The folded nose of an indoor robot is open at the top and needs a cap, ten a year, that carries no load. From the midline and the ground, the nose's 1.9 mm skin ends level at z = 1108 mm; its outline there has a front 84 mm wide at y = −277, slopes back to x = ±148 at y = −133, and runs straight to the open rear at y = −59. A text sign stands right behind, its face at y = −58 and its lower edge at z = 1145, and must stay readable from the front. The builder's printers take 350 mm each way, and there is no money for moulds.

The cap joins several sloping planes in a small space. Folding that from sheet would mean many short bends and welded seams, so I print it in PETG and paint it to match the nose.

It is a hollow shell, 3 mm thick at the top and rear and 7 mm at the upright sides. The top rises from the nose's edge over a short brow to z = 1144, which stays just below the sign's lower edge. A flat wall closes the rear at y = −59, 1 mm off the sign's face. The print stands on this wall, which gives a broad flat base and a height of 218 mm.

A lip reaches 10 mm down inside the nose, 0.3 mm off its side walls, and is bonded there. It centres the cap and leaves no screw heads outside. At the sides the lip is 4.8 mm thick.

CAD program (CadQuery, mm):

```python
"""Crown."""

import math
import cadquery as cq

SIDES = (1, -1)


def both(*points):
    """Points of the left side, then their mirror images."""
    return [(s * p[0], *p[1:]) for s in SIDES for p in points]


def whole(*half):
    """A symmetric outline from its left half."""
    return [*half, *((-p[0], *p[1:]) for p in reversed(half))]


SKIN = 1.9
WALL = 3  # printed shells
DECK_TOP = 636
POST = 30
POST_X = 131
FRAME_X = POST_X + POST / 2
RAKE = 22
NOSE_X, NOSE_TOP, NOSE_REAR = FRAME_X + SKIN, 1108, -59
RIDGE = (42, -468)
CHEEK = (NOSE_X, -324)


def prism(z, points, depth):
    """An outline at height z, extruded upwards."""
    return cq.Workplane("XY", origin=(0, 0, z)).polyline(points).close().extrude(depth)


def facet(body, three, inside, wall=0):
    """Cuts away what lies outside the plane through three points, moved in by wall."""
    a, b, c = (cq.Vector(*p) for p in three)
    normal = (b - a).cross(c - a).normalized()
    normal = normal * math.copysign(1, normal.dot(cq.Vector(*inside) - a))
    outside = cq.Workplane(cq.Plane(a + normal * wall, normal=normal)).rect(2000, 2000).extrude(-1000)
    return body.cut(outside)


def raked(edge, z, side=1):
    """The point at height z of an edge that leans back."""
    return side * edge[0], edge[1] + (z - DECK_TOP) * math.tan(math.radians(RAKE)), z


def nose_plan(z, inset, rear):
    """The nose's outline at a height, drawn in by inset."""
    return whole(
        (RIDGE[0] - inset / 2, raked(RIDGE, z)[1] + inset),
        (NOSE_X - inset, raked(CHEEK, z)[1] + inset / 3),
        (NOSE_X - inset, rear),
    )


def crown_body(wall):
    body = prism(NOSE_TOP, nose_plan(NOSE_TOP, 0, NOSE_REAR), 36 - wall)
    inside, brow, rim = (0, -150, NOSE_TOP), (40, -250, 1128), NOSE_TOP + 2
    body = facet(body, [*both(raked(RIDGE, rim)), brow], inside, wall)
    body = facet(body, [*both(brow), (0, NOSE_REAR - 20, 1144)], inside, wall)
    for s in SIDES:
        body = facet(body, [raked(RIDGE, rim, s), raked(CHEEK, rim, s), (s * brow[0], *brow[1:])], inside, wall)
    return body


hollow = (
    cq.Workplane("XY", origin=(0, -300, NOSE_TOP - 10))
    .box(2 * NOSE_X, NOSE_REAR + 300, 10, centered=(True, False, False))
    .union(crown_body(WALL))
    .intersect(prism(NOSE_TOP - 10, nose_plan(NOSE_TOP, 7, NOSE_REAR - WALL), 60))
)

crown = (
    crown_body(0)
    .union(prism(NOSE_TOP - 10, nose_plan(NOSE_TOP, SKIN + 0.3, NOSE_REAR), 10))  # the lip that is bonded into the nose
    .cut(hollow)
)

result = crown
```
